A silicone finger is pushed onto this part, which feeds it air and must hold and seal it. Heights go down from the flat face of the metal base that it screws into.
- Base: M6 × 0.75, tapped 9.3 mm deep, with an O-ring groove of 10 mm outside diameter round the thread.
- Finger: a heel from 2 to 8 mm down, 18 × 19 mm outside with two of its corners square, with a 12 mm bore in its middle and side walls 3 mm thick. It must stop at exactly 2 mm when pushed home.
- A cover fitted afterwards confines the heel to 18 mm in width. Its lip grips a groove in the finger from 8 to 12.5 mm.
- Air: −80 to +120 kPa, through the middle.
- The finger is replaced by hand many times, and the rubber mustn't be cut.
- It is screwed in from below, before the finger goes on.
- 1,600 a year.

The rubber itself can be the seal if it is squeezed. A bead of 13.4 mm inside a pocket of 18 mm leaves 2.3 mm for a 3 mm wall, a squeeze of 23%. The barrel behind it is 12.6 mm, so the heel stays slightly stretched there too.

A flange, 15 mm across and 2 mm thick, is the stop that sets the heel's height, and it covers the O-ring's groove. The nose tapers to 11 mm, less than the bore, so the finger starts easily. It ends 10 mm down, inside the height of the cover's lip, and so keeps the heel from folding inward off the lip.

Every edge that the rubber meets is rounded to 0.3 mm: the flange's lower rim, the nose's rim and both edges of the bead. Left sharp, at 90° on the flange and about 105° on the nose, they can cut the heel as it is pushed on and pulled off. The bead keeps a land of 0.4 mm at its full 13.4 mm, so the squeeze stays at 23%.

It is turned from 6061 bar, with a 3 mm air bore. A 4 mm hexagon broached in the nose lets a key drive it from below, so no flats are needed outside where the rubber seals. A relief beside the flange lets the 7.5 mm stud screw fully home.

The part in build123d (millimetres):

```python
"""Nipple."""

import math
from build123d import *

LEAD_IN = 0.5  # chamfer on the stud's end
HEEL_ROOM = 2  # round the nipple's flange, for the rubber that the bead displaces
NIPPLE_THREAD = 6
NIPPLE_STUD = 7.5
NIPPLE_D, NIPPLE_LEN, NIPPLE_BORE, NIPPLE_NOSE = 12.6, 10, 3, 11  # the nose reaches into the cover's lip and traps the heel
FLANGE_D = 15  # the heel is pushed home against it, which sets the groove level with the cover's lip
BEAD_D, BEAD_START, BEAD_LAND = 13.4, 4.5, 0.6  # squeezes the heel's wall by 23% at the sides, 10% at the corners
NIPPLE_EDGE_R = 0.3  # on every edge that meets the heel: a sharp one can cut the rubber
RELIEF_D, RELIEF_W = 5, 1.3
SOCKET_AF, SOCKET_DEPTH, SOCKET_PILOT, SOCKET_PILOT_DEPTH = 4, 4, 4.1, 6
DOWN = (Align.CENTER, Align.CENTER, Align.MAX)


def facing(point, normal):
    """The place on a face at point, with z along its outward normal."""
    return Plane(origin=point, z_dir=normal).location


def rounded(plane, corners):
    """A polygon on plane; a corner's third number is its radius."""
    with BuildSketch(plane) as outline:
        Polygon(*[c[:2] for c in corners], align=None)
        for u, v, *radius in corners:
            if any(radius):
                fillet(outline.vertices().sort_by_distance((u, v, 0))[0], radius[0])
    return outline.sketch


def drill(d, depth):
    """A drilled hole with its 118 degree point, at the current locations."""
    point = d / 2 / math.tan(math.radians(59))
    Cylinder(d / 2, depth, align=DOWN, mode=Mode.SUBTRACT)
    with Locations((0, 0, -depth)):
        Cone(0, d / 2, point, align=DOWN, mode=Mode.SUBTRACT)


def sink(d, depth):
    """A flat-bottomed hole at the current locations."""
    Cylinder(d / 2, depth, align=DOWN, mode=Mode.SUBTRACT)


BEAD_RISE = (BEAD_D - NIPPLE_D) / 2
NIPPLE_TOP_PROFILE = [(NIPPLE_THREAD / 2 - LEAD_IN, NIPPLE_STUD), (NIPPLE_THREAD / 2, NIPPLE_STUD - LEAD_IN), (NIPPLE_THREAD / 2, 0),
                      (FLANGE_D / 2, 0), (FLANGE_D / 2, -HEEL_ROOM, NIPPLE_EDGE_R)]
NIPPLE_BARREL_PROFILE = [(NIPPLE_D / 2, -HEEL_ROOM), (NIPPLE_D / 2, -BEAD_START), (BEAD_D / 2, -BEAD_START - BEAD_RISE, NIPPLE_EDGE_R)]
NIPPLE_NOSE_PROFILE = [(NIPPLE_NOSE / 2, -NIPPLE_LEN, NIPPLE_EDGE_R), (BEAD_D / 2, -BEAD_START - BEAD_RISE - BEAD_LAND, NIPPLE_EDGE_R)]

with BuildPart() as nipple:
    revolve(rounded(Plane.XZ, [(0, NIPPLE_STUD), *NIPPLE_TOP_PROFILE, *NIPPLE_BARREL_PROFILE, *NIPPLE_NOSE_PROFILE[::-1], (0, -NIPPLE_LEN)]), Axis.Z)
    with BuildSketch():
        Circle(NIPPLE_THREAD)
        Circle(RELIEF_D / 2, mode=Mode.SUBTRACT)
    extrude(amount=RELIEF_W, mode=Mode.SUBTRACT)
    with Locations(facing((0, 0, -NIPPLE_LEN), (0, 0, -1))):
        sink(NIPPLE_BORE, NIPPLE_LEN + NIPPLE_STUD)
        drill(SOCKET_PILOT, SOCKET_PILOT_DEPTH)
    with BuildSketch(Plane.XY.offset(-NIPPLE_LEN)):
        RegularPolygon(SOCKET_AF / 2, 6, major_radius=False)
    extrude(amount=SOCKET_DEPTH, mode=Mode.SUBTRACT)

result = nipple.part
```
